Rain cover over the fan electronics on the back of a facade robot. It sits on a flat aluminium plate and is seen from the street. Positions (sideways, up) in mm from its middle.

- Under it: a terminal block in the middle, 22 mm high, with 5 mm leads crossing near it; four controllers, 15 mm high, centred at (±62, ±75) and 36 × 64 in size; leads that leave through the plate at (±50, ±235); four M5 screw ends with nuts at (±16, ±300) and the ends of two cable sockets at (−84, 168) and (−138, −8), all 10.5 high.
- Fixing points: M3 threads in the plate at (±184, 0) and (±184, ±200).
- Four round wire guards, 440 across, centred at (±260, ±300), overhang its corners. Their undersides are 33 above the plate; the cover must not touch them.
- Sun, rain, −10 to 50 °C. It comes off for service.
- 30 a year.

A large, shallow shell at thirty a year suits vacuum forming, with one cheap mould. ASA keeps its colour in the sun. The wall is 2 thick, and the sides have 5° of draft to leave the mould.

Height is wanted in the middle and forbidden toward the corners. A flat top at 38 would run into the guards at 33. So the top is a dome of 2,200 radius: 38 high in the middle, which leaves 14 over the terminal block for leads. The guards begin about 177 from the middle, where the dome has fallen by 177² / 4,400 = 7.1 to under 31.

The arched ends lie well beyond the leads' exits and cover the screw ends at 300, and the corners stay clear of the motors.

The guards lie over four of the cover's six screws and hang about 2 above its dome, so it can't be lifted out from under them. For service, all four guards and the propellers in them come off first.

A flat rim, 14 wide, carries six holes. They are 5 wide for M3 screws, which leaves 1 all round, because ASA grows several times as much as the aluminium below it. At the four outer holes, 272 from the middle, a width of 4 would leave too little, only 0.5: 30 °C above or below a fitting at 20 °C, the two part by 272 × 0.00007 × 30 = 0.57, and by more in the sun. M3 washers, 7 across, lie under the heads and span the wide holes. A radius of 3 joins rim and dome.

CAD program (CadQuery, mm):

```python
"""Fan cover."""

import math
import cadquery as cq

COVER_HALF, COVER_CORNER, COVER_END, COVER_RIM, COVER_WALL, COVER_HIGH, COVER_CROWN = 176, 262, 328, 14, 2, 38, 2200
COVER_SCREWS, COVER_HOLE = [(y, z) for y in (-184, 184) for z in (-200, 0, 200)], 5  # the wide holes, under washers, let the cover grow with heat


def barrel(grow, corner=30):
    """The fan cover's outline."""
    half, side, end = COVER_HALF + grow, COVER_CORNER + grow * 0.7, COVER_END + grow
    outline = (
        cq.Workplane("XY")
        .moveTo(half, -side)
        .lineTo(half, side)
        .threePointArc((0, end), (-half, side))
        .lineTo(-half, -side)
        .threePointArc((0, -end), (half, -side))
        .close()
        .val()
    )
    return cq.Workplane("XY").add(outline.fillet2D(corner + grow, outline.Vertices())).toPending()


def cover_form(wall=0):
    """The dome, with an edge radius of 6."""
    edge = 6 - wall
    radius = COVER_CROWN + edge
    x, y = radius * math.cos(math.radians(12)), radius * math.sin(math.radians(12))
    crown = (
        cq.Workplane("XY", origin=(0, 0, COVER_HIGH - 6 - COVER_CROWN))
        .moveTo(0, -y)
        .lineTo(x, -y)
        .threePointArc((radius, 0), (x, y))
        .lineTo(0, y)
        .close()
        .revolve(180, (0, 0, 0), (0, -1, 0))
    )
    return (
        barrel(-6)
        .offset2D(edge / math.cos(math.radians(5)))
        .extrude(COVER_HIGH + 10, taper=5)
        .intersect(crown)
        .faces("%SPHERE")
        .edges()
        .fillet(edge)
    )


cover = barrel(COVER_RIM).extrude(COVER_WALL).union(cover_form())
flange = cover.faces("+Z").val()
cover = cover.newObject(flange.innerWires()[0].Edges()).fillet(3)
cover = cover.cut(cover_form(COVER_WALL))
cover = cover.cut(cq.Workplane("XY").pushPoints(COVER_SCREWS).circle(COVER_HOLE / 2).extrude(60))

result = cover
```
